One of a robot's wrist motors drives a gear of 64 teeth, module 2, whose axis lies 96 mm away and whose teeth stand 28 to 46 mm from the motor's face. The motor's shaft is 24 mm across, runs from a shoulder at 8 mm to 55 mm, and has an 8 × 7 mm key. Another gear, 132 mm across on the same axis as the first, begins at 49 mm. Peak torque is about 20 N m, reversing, at up to 4,000 rpm in grease, and the motor's bearings must not be pressed on during fitting. Design the pinion; 3,000 a year.

The centre distance leaves 2 × 96 / 2 − 64 = 32 teeth, for a ratio of 2:1. They cover the gear's full 18 mm and end at 46 mm, which leaves 3 mm to the next gear.

A 42 mm boss reaches back to the shaft's shoulder at 8 mm and so sets the axial position. Over the keyway it still has 5 mm of wall.

Peak tooth force is 20 / 0.032 = 625 N, or about 50 MPa of bending. Case-hardened 16MnCr5 is there for the flanks, which run fast and reverse often.

The key carries the torque. To stop it working loose, the bore is ground to 23.98 mm, 0.02 mm under the shaft. Heated to 150 °C it opens by about 0.04 mm and drops on, with no force through the motor's bearings.

The model, in FreeCAD:

```python
"""J5 pinion."""

import math
import FreeCAD as App
import Part
from FreeCAD import Vector

LEAD_IN = 0.5
SEATED = 0.02
MODULE, BACKLASH = 2, 0.12
SHAFT_D = 24
KEY_WIDTH, KEY_HEIGHT = 8, 7
MOTOR_SHOULDER = 8
MOTOR_PLATE_X = 166
J5_GEAR_X = 194


def polar(radius, angle, z):
    return Vector(radius * math.cos(math.radians(angle)), radius * math.sin(math.radians(angle)), z)


def involute(base, radius):
    a = math.acos(min(base / radius, 1))
    return math.tan(a) - a


def flank(teeth, radius):
    """Half the angle that a 20 degree involute tooth spans at a radius."""
    pitch_r = MODULE * teeth / 2
    base = pitch_r * math.cos(math.radians(20))
    return math.degrees((math.pi * MODULE / 2 - BACKLASH) / (2 * pitch_r) + involute(base, pitch_r) - involute(base, radius))


def hobbed(teeth, start, end):
    """Spur teeth about Z, the first on +x."""
    root, mid, tip = [MODULE * (teeth / 2 + k) for k in (-1.25, 0, 1)]
    base = mid * math.cos(math.radians(20))
    radii = (root, base, mid, tip)
    edges = []
    for k in range(teeth):
        rise, fall, following = [
            [polar(r, n * 360 / teeth + way * flank(teeth, r), start) for r in radii]
            for n, way in ((k, -1), (k, 1), (k + 1, -1))
        ]
        edges += [
            Part.makeLine(rise[0], rise[1]),
            Part.Arc(rise[1], rise[2], rise[3]).toShape(),
            Part.makeLine(rise[3], fall[3]),
            Part.Arc(fall[3], fall[2], fall[1]).toShape(),
            Part.makeLine(fall[1], fall[0]),
            Part.makeLine(fall[0], following[0]),
        ]
    return Part.Face(Part.Wire(edges)).extrude(Vector(0, 0, end - start))


teeth, bore, width = 32, SHAFT_D - SEATED, 18
start = J5_GEAR_X - MOTOR_PLATE_X
end = start + width
length = end - MOTOR_SHOULDER
bottom = Vector(0, 0, MOTOR_SHOULDER)

# Hub, teeth and bore
hub = Part.makeCylinder(42 / 2, start - MOTOR_SHOULDER, bottom)
pinion = hobbed(teeth, start, end).fuse(hub).removeSplitter()
pinion = pinion.cut(Part.makeCylinder(bore / 2, length, bottom))

# Lead-ins on the hub's end and on both ends of the bore
rims = [
    e for e in pinion.Edges
    if isinstance(e.Curve, Part.Circle) and len(e.Vertexes) == 1
    and min(abs(e.CenterOfMass.z - z) for z in (MOTOR_SHOULDER, end)) < 0.001
]
pinion = pinion.makeChamfer(LEAD_IN, rims)

# Keyway
reach = SHAFT_D / 2 + KEY_HEIGHT / 2 + 0.3
keyway = Part.makeBox(reach, KEY_WIDTH, length, Vector(0, -KEY_WIDTH / 2, MOTOR_SHOULDER))

result = pinion.cut(keyway).removeSplitter()
Part.show(result)
```
